Inside the stove, a finger on the door handle's spindle has to catch a fixed keeper and hold the door shut against its gasket. Please design that finger; one per stove, 2,000 a year.

Take the point on the spindle's axis where the finger sits. The spindle is a 12 mm steel rod with a 4 mm cross hole there. Latched, the finger points up and that hole lies level. The keeper is a plate lying from 17 to 29.7 above the axis. Its corner has two faces, one 5 in front of the finger's centreline and one 5 beside it; a 14 degree ramp leads in. To open, the finger turns a quarter, level, and leaves with the door through a notch round the spindle. The notch is 28 high, ends 13 from the axis on one side, and is open on the other, where the finger then points.

The worst load is 150 N at the grip's end, 132 from the axis, against the keeper. The finger must come off with hand tools, so that the handle can be changed. It sits beside the fire.

The keeper's faces lie 5 from the centreline, so a round finger of 10 mm touches both, and it slides up the ramp without an edge to dig in. At 33 long it passes the keeper's upper edge by 3.

150 N at 132 is 19.8 Nm. With the contact at the keeper's upper edge, 29.7 out, the force is 667 N. The finger's neck is 7.5 from the axis, so it bends with 14.8 Nm and sees about 151 MPa. Mild steel S235 holds that cold; beside the fire the margin is thinner.

Round the spindle it swells to 18 mm, to leave metal beside the 12.1 cross bore. The tail ends 8 beyond the axis, so it clears the notch whichever way it points. A second cross hole, 4 mm, takes a spring pin through latch and spindle; driven out with a punch, it frees the finger.

All of it is round, so it is turned from bar in one chucking, then cross-drilled in a jig. It is blackened, because zinc would burn off here.

The model, in CadQuery:

```python
"""Latch."""

import math
import cadquery as cq

LATCH_BALL = 18
LATCH_TAIL = 8
FINGER_D = 10
FINGER_L = 33
LATCH_BORE = 12.1
LATCH_PIN = (4, 18)

r, ball = FINGER_D / 2, LATCH_BALL / 2
neck = math.sqrt(ball**2 - r**2)
mid = math.atan2(neck, r) / 2

body = (
    cq.Workplane("XZ")
    .moveTo(0, -LATCH_TAIL)
    .lineTo(ball, -LATCH_TAIL)
    .lineTo(ball, 0)
    .threePointArc((ball * math.cos(mid), ball * math.sin(mid)), (r, neck))
    .lineTo(r, FINGER_L - 1)
    .lineTo(r - 1, FINGER_L)
    .lineTo(0, FINGER_L)
    .close()
    .revolve(360, (0, 0, 0), (0, 1, 0))
)
bore = cq.Workplane("XZ").circle(LATCH_BORE / 2).extrude(LATCH_BALL, both=True)
pin = cq.Workplane("YZ").circle(LATCH_PIN[0] / 2).extrude(LATCH_BALL, both=True)

result = body.cut(bore).cut(pin)
```
